A flat gearmotor of 190 g hangs under a die-cast chassis, with its shaft pointing up. Design the piece that joins them. Seen from above, from the shaft's axis, in mm:

- Motor: a 12 mm round boss, 2 high, about the shaft; M3 threads at (3, 24.9), (−22.6, 22.6) and (−24.9, −3).
- Chassis: M3 threaded posts at (−40, −1), (−26, 31) and (21, 32), ending level with each other, 2 above the motor's face.
- Keep clear: a pillar 9.6 across at (−40, 32.5), and a screwdriver at (−40, 15).
- A crank wheel's hub turns 2.5 above the motor's face.

The motor gives up to 2.2 N m. In a jam the drive also pushes the shaft sideways with 435 N, 9.5 above the chassis posts' ends. 50,000 a year, indoors.

Motor face and post ends are 2 mm apart, so a flat plate of exactly that thickness joins them with no spacers. It is blanked and pierced from galvanised DX51D strip, which needs no plating afterwards.

The motor's boss sits in a 12.1 mm hole and centres the shaft. Screw holes are 3.2 mm. The motor's screws, 20 mm from its middle, share the torque: roughly 2200 / (3 × 20) = 37 N each.

The sideways push tilts the motor with 435 × 9.5 = 4,130 N mm. Half of that goes to each side of the boss. Across the narrowest section, 48 mm less 14 mm of holes, it bends the plate to about 91 MPa, which this steel stands.

The outline is 72 × 48 mm with one corner cut away, where the pillar stands and the screwdriver passes. A 9 mm radius in that inner corner avoids a notch.

The model, in FreeCAD:

```python
"""Motor plate, seen from above. The motor's shaft is at (-16, 11), not at the origin; z = 0 is the motor's face."""

from math import cos, radians, sin

import FreeCAD as App
import Part
from FreeCAD import Vector

MOTOR = (-16, 11)
MOTOR_PLATE_T = 2
GEARBOX = (-12 * sin(radians(45)), 12 * cos(radians(45)))
MOTOR_SCREWS = [
    (GEARBOX[0] - 20 * sin(radians(45 + a)), GEARBOX[1] + 20 * cos(radians(45 + a)))
    for a in (-80, 0, 80)
]
MOTOR_POSTS = [(-56, 10), (-42, 42), (5, 43)]
MOTOR_PLATE = [(-62, 0, 4), (10, 0, 4), (10, 48, 4), (-48, 48, 4), (-48, 16, 9), (-62, 16, 4)]
MOTOR_PLATE_HOLES = [
    (*MOTOR, 12.1),
    *[(x, y, 3.2) for x, y in MOTOR_POSTS],
    *[(MOTOR[0] + x, MOTOR[1] + y, 3.2) for x, y in MOTOR_SCREWS],
]

corners = MOTOR_PLATE
t = MOTOR_PLATE_T
holes = MOTOR_PLATE_HOLES

points = [Vector(x, y, 0) for x, y, r in corners]
part = Part.Face(Part.makePolygon(points + points[:1])).extrude(Vector(0, 0, t))
for x, y, r in corners:
    middle = Vector(x, y, t / 2)
    edge = min(part.Edges, key=lambda e: e.CenterOfMass.distanceToPoint(middle))
    part = part.makeFillet(r, [edge])

for x, y, d in holes:
    part = part.cut(Part.makeCylinder(d / 2, t, Vector(x, y, 0)))

result = part
Part.show(result)
```
